In three joints of a robot arm a fixed sensor reads the shaft's angle from a round magnet, 6 mm across and 2.5 mm thick, that turns with the shaft. The shaft is steel, with a socket 6.1 mm wide and 3 mm deep in the middle of its end; in the two larger joints the socket lies in the floor of a recess 20 mm wide and 9 mm deep. The sensor's face stands 8 mm from the socket's mouth and needs a gap of about 2 mm. Something must carry the magnet there, centred, without letting the steel draw off its field; 180 a year, in a closed and dry chamber.

Set straight into the shaft, the magnet would lose much of its field into the steel and sit too far from the sensor. The holder must therefore be non-magnetic and bring it forward. Aluminium does both and turns easily from bar.

The body is 10 mm across and 6 mm long, which puts the magnet's face 2 mm from the sensor. A pocket of 6.1 x 2.5 mm takes the magnet flush, with 3.5 mm of aluminium between it and the face round the socket. In the two larger joints the recess's steel wall stands 7 mm from the magnet's rim, twice as far as the steel behind it.

At the back a 6 mm spigot, 2.7 mm long, enters the socket with 0.1 mm of play for glue. It stops short of the socket's floor, so the shoulder sets the distance. There is hardly any load, and screws would only bring steel close to the magnet.

The model, in OpenSCAD:

```openscad
// Magnet holder.

$fn = 96;

HOLDER_L = 6;  // of the aluminium holder that keeps an encoder's magnet clear of the steel shaft
holder_d = 10;
bore_d = 6.1;
bore_depth = 2.5;
boss_d = 6;
boss_h = 2.7;
chamfer = 0.3;

module holder() {
    rotate_extrude()
        polygon([
            [0, bore_depth - HOLDER_L],
            [bore_d / 2, bore_depth - HOLDER_L],
            [bore_d / 2, -HOLDER_L],
            [holder_d / 2 - chamfer, -HOLDER_L],
            [holder_d / 2, chamfer - HOLDER_L],
            [holder_d / 2, 0],
            [boss_d / 2, 0],
            [boss_d / 2, boss_h - chamfer],
            [boss_d / 2 - chamfer, boss_h],
            [0, boss_h]
        ]);
}

holder();
```
